- Job: closes the belt side of a robot's shoulder against fingers and dust.
- Datum: the flat rim of the belt tray, and the line from the motor axis to the joint axis, 205 mm long.
- The rim follows a radius of 98 mm round the motor axis and 83 mm round the joint axis, joined by tangents.
- Eight M4 threads in the rim: three at 77 mm from the joint axis, at 0° and ±86° to the line; three at 92 mm from the motor axis, at 180° and ±98°; two at 84.5 mm from the line's midpoint, at ±86°.
- Pulleys, shaft ends and the belt between them stand up to 11 mm above the rim, within 25 mm of the line.
- Load: knocks and a leaning hand. It comes off for belt service.
- 100 a year.

At 100 a year a mould this large is hard to justify, so the cover is laser-sintered in PA12, then smoothed and painted. That also frees it from draft.

It stands 21 mm above the rim with a 2.5 mm wall. The inside is 18.5 mm deep, which leaves 7.5 mm over the pulleys.

The outer edge has a 12 mm bevel with its corners rounded, since this shoulder swings past people during teaching. The eight screws lie under that bevel. Each has its own 11 mm boss, and its head sits in an 8 mm pocket, about flush with the bevel. Below the head 8 mm of nylon remains, and an M4 × 16 screw still gets 8 mm of thread in the rim.

The model, in FreeCAD:

```python
"""Shoulder belt cover.

Drawn in the shoulder's own axes: the rim lies at y = -114 and the cover stands out from it toward -y.
The joint axis is at x = 130, z = 480 and the motor axis at x = -22.3, z = 342.8, so the line between them leans 42 degrees from x.
"""

import math
import FreeCAD as App
import Part
from FreeCAD import Vector


def polar(r, angle, about=(0, 0)):
    return about[0] + r * math.cos(math.radians(angle)), about[1] + r * math.sin(math.radians(angle))


CLEAR = 4.5
HEAD = 7  # ISO 4762
J2_OUT = 130
J2_UP = 480

# The belt runs on two equal pulleys
pitch, driven, teeth = 5, 28, 110
centres = (teeth - driven) * pitch / 2  # The distance between the pulleys at which the belt is taut.

J2_AT, SHOULDER_LEAN = (J2_OUT, J2_UP), 42
J2_MOTOR = polar(-centres, SHOULDER_LEAN, J2_AT)
shape = [(*J2_AT, 83), (*J2_MOTOR, 98)]
rim, cover, bevel = 114, 135, 12
screws = ([polar(77, a, J2_AT) for a in (-44, 42, 128)]
          + [polar(92, a, J2_MOTOR) for a in (140, 222, 304)]
          + [polar(84.5, a, polar(-102.5, SHOULDER_LEAN, J2_AT)) for a in (-44, 128)])
t = 2.5


def outline(circles, y, grow=0):
    """A band drawn tight round circles (x, z, r), which are listed anticlockwise."""
    def point(circle, angle):
        x, z = polar(circle[2] + grow, angle, circle)
        return Vector(x, y, z)

    pairs = list(zip(circles, circles[1:] + circles[:1]))
    normals = [math.degrees(math.atan2(b[1] - a[1], b[0] - a[0]) - math.acos((a[2] - b[2]) / math.dist(a[:2], b[:2]))) for a, b in pairs]
    edges = []
    for (a, b), here, after in zip(pairs, normals, normals[1:] + normals[:1]):
        edges.append(Part.LineSegment(point(a, here), point(b, here)).toShape())
        edges.append(Part.Arc(*(point(b, here + (after - here) % 360 * k / 2) for k in range(3))).toShape())
    return Part.Wire(edges)


def discs(d, a, b):
    """A cylinder at every screw, from y = a to y = b."""
    return [Part.makeCylinder(d / 2, b - a, Vector(x, a, z), Vector(0, 1, 0)) for x, z in screws]


room = Part.makeLoft([outline(shape, rim, -t),
                      outline(shape, cover - bevel - 1.5, -t),
                      outline(shape, cover - t, -bevel - 1.5)], True, True)
room = room.cut(discs(HEAD + 4, rim, cover))  # screw bosses

p = Part.Face(outline(shape, rim)).extrude(Vector(0, cover - rim, 0))
p = p.makeChamfer(bevel, [e for e in p.Edges if e.CenterOfMass.y > cover - 0.01])
p = p.makeFillet(0.8 * bevel, [e for e in p.Edges
                               if abs(e.Vertexes[0].Y - e.Vertexes[-1].Y) < 0.01 and e.CenterOfMass.y > rim + 1])
p = p.cut(room)
p = p.cut(discs(HEAD + 1, cover - bevel - 1, cover))
p = p.cut(discs(CLEAR, rim, cover)).removeSplitter()

result = p.mirror(Vector(0, 0, 0), Vector(0, 1, 0))
Part.show(result)
```
